Beams in a toy tank have pin holes, but its armour pieces have seats for studs. This small part turns a hole into a stud.

Measured from the beam's near face:
- Hole 4.8 mm, through a body 7.8 mm thick, with a recess 6.2 mm across and 0.8 mm deep at each end.
- Nothing may stand beyond the far face, where other blocks lie.
- The armour sits flat on the near face. Its seat is 4.8 mm across the flats and at least 1.8 mm deep.
- Armour comes off with about 6 N; the part must then stay in the beam.
- Pushed in by a child's fingers with at most 40 N, and removable.
- 1,350,000 a year.

The pin has to hold harder than the stud, so friction alone is a poor bet. I slit the shank and give each half a lip, 5.28 mm over both, that opens into the far recess. The lip starts 7.05 mm down, just past the bore's end at 7.0 mm, and the tip stops flush at 7.8 mm.

The halves have to bend on every insertion, which points to acetal. A 3.1 mm bore leaves them 0.9 mm thick. The shank swells from 4.76 mm at the root to 4.88 mm where the halves can spring, so the tight part is also the soft part. The lips are only 2.6 mm wide, which keeps the push down.

A 6 mm collar, 0.7 mm thick, sinks into the near recess and lets the armour lie flat. The stud is 4.82 mm by 1.7 mm and hollow, because the bore runs right through. At over a million a year it must fall from the mould finished: the two halves form the slit, and two slides core the bore.

The part in CadQuery (millimetres):

```python
"""Stud pin. Half a pin with a hollow stud; z = 0 is the face that it stands in."""

import cadquery as cq

PITCH = 8
HALF = PITCH / 2
SEAM = 0.1  # each element stays this far inside its grid cell
HOLE = 4.8
LAND = 3.1  # half of the bore between the two mouths
GRIP = 0.08
CLUTCH = 0.02
PIN_D, PIN_ROOT_D, PIN_BAND = HOLE + GRIP, 4.76, 3.5  # a pin swells from its root to its full size so far out, where its halves spring
STUD = HOLE + CLUTCH
STUD_HIGH = 1.7
COLLAR_D, LIP, PIN_SLOT, PIN_BORE = 6, 0.2, 1, 3.1
LIP_WIDE = 2.6  # a lip stands only on the middle of each half, which bends away under it
UP = (True, True, False)


def turned(*points):
    """A body of revolution about z through (radius, z) points."""
    return cq.Workplane("XZ").polyline(points).close().revolve(360, (0, 0, 0), (0, 1, 0))


def stud(high=STUD_HIGH):
    return turned((0, 0), (STUD / 2, 0), (STUD / 2, high - 0.2), (STUD / 2 - 0.2, high), (0, high))


def pin_end():
    """Half a friction pin, upwards from the face at z = SEAM: collar, shank, friction band and slit lips that click into the far mouth."""
    collar, lip = HALF - LAND - SEAM, HALF + LAND + 0.05
    tip = (2.35, PITCH - SEAM), (0, PITCH - SEAM)
    lips = turned(
        (0, lip), (PIN_D / 2, lip), (PIN_D / 2 + LIP, lip + 0.2), (PIN_D / 2 + LIP, lip + 0.3), *tip
    ).intersect(cq.Workplane("XY").box(PITCH, LIP_WIDE, PITCH, centered=UP))
    shank = turned(
        (0, SEAM), (COLLAR_D / 2, SEAM), (COLLAR_D / 2, collar), (PIN_ROOT_D / 2, collar),
        (PIN_D / 2, PIN_BAND), (PIN_D / 2, lip + 0.3), *tip
    )
    slot = cq.Workplane("XY", origin=(0, 0, 2)).box(PIN_SLOT, PITCH, PITCH, centered=UP)
    return lips.union(shank).cut(slot)


result = (
    pin_end()
    .rotate((0, 0, 0), (1, 0, 0), 180)
    .translate((0, 0, SEAM))
    .union(stud())
    .cut(cq.Workplane("XY").circle(PIN_BORE / 2).extrude(PITCH, both=True))
)
```
